A track module on a field robot needs an outboard side plate to carry the far ends of its axles and of its drive shaft. From the front axle, in mm (rearward, up), 9.525 mm bolts pass at (0, 0), (230, −3.2), (460, 0) and (50.8, 66.7). The three axle bolts are clamped with 10 kN, those at (230, −3.2) and (460, 0) with heads 14.3 mm across flats against the plate. At (0, 0) a brass bush presses on the outboard face instead, 13.9 mm across with a 9.8 mm bore and 0.3 mm chamfers. The shaft's 28.575 mm bearing lies at (419, 103.6); its flange rests on the inboard face, and nothing beside it stops it moving inboard. Quarter-inch screws hold struts at (177.8, 66.7), (254, 66.7), (179.2, −9.5) and (280.8, −9.5), and a rail at (97, 59) and (113, 59). It works in mud and rain, 48.6 mm above ground at the datum. Yearly need: 400.

The plate is a flat profile with one precise hole, so it is laser-cut from 4.76 mm 6061-T6 and only the bearing seat is bored afterwards. Bare aluminium stands the wet.

The seat alone keeps the bearing from creeping inboard. It is bored to 28.555 mm JS6, which leaves the ring 0.004 to 0.027 mm tight at 20 °C. The press alone is not enough in hot sun: by 50 °C the aluminium outgrows the steel ring by about 0.01 mm, so the lightest fit would be 0.006 mm slack and the bearing could creep. The ring is therefore also bonded into the seat with bearing retaining compound, of medium strength so that a worn bearing can still be pressed out. Seat and ring are degreased, the compound is kept off the bearing's shields, and it cures before the shaft goes in.

The axle holes are 9.8 mm with 0.3 mm chamfers. A bolt head then bears on about 92 mm², and 10 kN gives 110 MPa, well under the 276 MPa yield. The front axle's bush bears on only about 55 mm², which gives about 180 MPa, still under yield.

Most of the plate ends at 82 mm. An ear rises to 132 mm round the bearing, leaving 14 mm of metal above the seat. The lower edge is at −22.2, so the plate clears flat ground by 26 mm. The step up to the ear has a 10 mm radius. Some spare No. 10 holes are cut in the same pass.

The part in build123d (millimetres):

```python
"""Outer plate."""

import math
from build123d import *

PLATE_T = 4.76
WHEELBASE = 460
DROP = 3.2  # the middle pulley lies lower, so that the base turns easily
HINGE, MIDDLE, REAR = (0, 0), (WHEELBASE / 2, -DROP), (WHEELBASE, 0)
PLATE_BOTTOM = -22.2
PLATE_TOP = 82
EAR_TOP = 132
PLATE_END = 515
NOSE_TOP, NOSE_SLOPE, NOSE_R = 47, 48.5, 20
STEP_FOOT = 339
EAR_FRONT = 349
EAR_REAR = 478
EAR_KNEE = (499, 84)
EAR_HEEL = 0
STEP_R, HEEL_R, CORNER_R = 10, 10, 3
GRID, UPPER_ROW, LOWER_ROW = 25.4, 66.7, -9.5
BODY_PIN = (2 * GRID, UPPER_ROW)
STANDOFFS = [(7 * GRID, UPPER_ROW), (10 * GRID, UPPER_ROW), (MIDDLE[0] - 2 * GRID, LOWER_ROW), (MIDDLE[0] + 2 * GRID, LOWER_ROW)]
SPARE_HOLES = [(k * GRID, UPPER_ROW) for k in (3, 8, 9)] + [(33, 38.1), (78, LOWER_ROW), (354, 97)]
OUTER_SPARE_HOLES = [(484, 100)]
HOLE_NO10, HOLE_QUARTER, HOLE_AXLE = 5.1, 6.6, 9.8  # clearance for No. 10, 1/4 inch and 3/8 inch
RAIL_PORTS = 15.9
RAIL_HEIGHT = 59
FRONT_RAIL = (105, RAIL_HEIGHT)
FR8_HEX = (12.75, 28.575, 7.94, 31.1)
METAL_PRESS = 0.02  # the ring is also bonded in with retaining compound, for the seat outgrows it in hot sun
LEAD_IN = 0.3
AXLE_D = 9.525
CHAIN_PITCH, CHAIN_LINKS = 9.525, 42
DRIVE_TEETH = 15
DRIVEN_TEETH = 22
GEARBOX_X = 419
CASE_SCREWS = [(up, way * across) for up, across in ((-22, 38.1), (69, 33)) for way in (-1, 1)]


def sprocket_r(teeth):
    return CHAIN_PITCH / 2 / math.sin(math.pi / teeth)


def chain_centres():
    """The distance between the sprockets at which the chain closes, and the angle between its runs and that line."""
    step, lean = sprocket_r(DRIVEN_TEETH) - sprocket_r(DRIVE_TEETH), 0
    for _ in range(8):
        wrapped = DRIVE_TEETH * (0.5 - lean / math.pi) + DRIVEN_TEETH * (0.5 + lean / math.pi)
        centres = (CHAIN_LINKS - wrapped) * CHAIN_PITCH / 2 / math.cos(lean)
        lean = math.asin(step / centres)
    return centres, math.degrees(lean)


CHAIN_CENTRES, CHAIN_LEAN = chain_centres()
OUTPUT = (GEARBOX_X, math.sqrt(CHAIN_CENTRES**2 - (WHEELBASE - GEARBOX_X) ** 2))
CASE_HOLES = [(GEARBOX_X + across, OUTPUT[1] + up) for up, across in CASE_SCREWS]


def ports(rail):
    return [(rail[0] + way * RAIL_PORTS / 2, rail[1]) for way in (-1, 1)]


def corners_at(sketch, points):
    return [v for v in sketch.vertices() if any(math.dist((v.X, v.Y), p) < 0.01 for p in points)]


def side_plate_outline(top, front, rear, knees):
    nose = (NOSE_TOP - (PLATE_TOP - PLATE_BOTTOM) / math.tan(math.radians(NOSE_SLOPE)), PLATE_BOTTOM)
    heel, step = (PLATE_END, PLATE_BOTTOM), (STEP_FOOT, PLATE_TOP)
    corners = [(rear, top), (front, top), (NOSE_TOP, PLATE_TOP)]
    with BuildSketch(mode=Mode.PRIVATE) as outline:
        Polygon(nose, heel, *knees, corners[0], corners[1], step, corners[2], align=None)
        fillet(corners_at(outline, [nose]), NOSE_R)
        fillet(corners_at(outline, [heel]), HEEL_R)
        fillet(corners_at(outline, [step, *knees]), STEP_R)
        fillet(corners_at(outline, corners), CORNER_R)
    return outline.sketch


def side_plate_holes():
    return {HOLE_AXLE: [HINGE, MIDDLE, REAR, BODY_PIN], HOLE_QUARTER: list(STANDOFFS), HOLE_NO10: list(SPARE_HOLES), FR8_HEX[1] - METAL_PRESS: [OUTPUT]}


def outer_plate_holes():
    holes = side_plate_holes()
    holes[HOLE_QUARTER] += ports(FRONT_RAIL)
    holes[HOLE_NO10] += OUTER_SPARE_HOLES + CASE_HOLES[:2]
    return holes


def seat_edges(plate):
    """The mouths of the bearing seat and of the four 9.8 mm bolt holes."""
    return plate.edges().filter_by(GeomType.CIRCLE).filter_by(lambda e: e.is_closed and e.radius > AXLE_D / 2)


outline = side_plate_outline(EAR_TOP, EAR_FRONT, EAR_REAR, [(PLATE_END, EAR_HEEL), EAR_KNEE])
with BuildPart() as plate:
    extrude(outline, amount=PLATE_T)
    for d, places in outer_plate_holes().items():
        with Locations(*places):
            Hole(d / 2)
    chamfer(seat_edges(plate), LEAD_IN)

result = plate.part
```
